An arc lamp's electrode rod runs through a loose quartz sleeve, and the sleeve has to stay in place on the rod until the glass around it is shrunk down. Please design the stop that goes at each end of it.

The rod is tungsten, 3.5 mm in diameter. The sleeve is 11 mm outside and 5 mm in the bore, and a springy foil wrap fills the space between bore and rod. With the sleeve's end face as datum, the stop begins 0.5 mm away, so that the rod can grow by up to about 0.2 mm in service. There is 10 mm of free rod beyond the face.

Sleeve and foil together weigh under 6 g, and the stem may be stood upright. Later the stop lives in hot xenon, close to glowing metal, and must not give off gas. Each lamp has two sleeves; at 2,000 lamps a year that makes 8,000 stops.

The load is only about 0.06 N, so a friction grip on the rod is enough. The stop does have to be taller than the gap in the sleeve's bore. That gap is 0.75 mm a side, so wire of 0.75 mm or less would miss the sleeve's face. I use 1 mm wire, which stands at 5.5 mm across on the rod and overlaps the sleeve's face by 0.25 mm all round.

The material is molybdenum. It stands the heat, and its expansion is close to tungsten's: over 1,000 K the two differ by about 0.002 mm on this diameter, so the grip hardly changes.

One turn is wound on a former to a bore of 3.46 mm, 0.04 mm under the rod, and twisted into place. With its pitch of 1.05 mm the piece is 2.05 mm long and uses a fifth of the free rod. Wound wire needs no machining, which matters at 8,000 a year.

CAD program (CadQuery, mm):

```python
"""Retainer. The rod's axis is z, and the stop's near end is at z = 0: the sleeve's end face lies at z = -0.5."""

import cadquery as cq

rod_d = 3.5
turn_gap, coil_bore = 0.05, rod_d - 0.04  # between the turns of a coil, and its bore before it is twisted onto the rod
retainer_wire = 1
retainer_turns = 1
wire = retainer_wire
turns = retainer_turns

pitch = wire + turn_gap
helix = cq.Wire.makeHelix(pitch, turns * pitch, (coil_bore + wire) / 2, center=cq.Vector(0, 0, wire / 2))
wound = (
    cq.Workplane(cq.Plane(origin=helix.startPoint(), xDir=(1, 0, 0), normal=helix.tangentAt(0)))
    .circle(wire / 2)
    .sweep(cq.Workplane(obj=helix), isFrenet=True)
)

result = wound
```
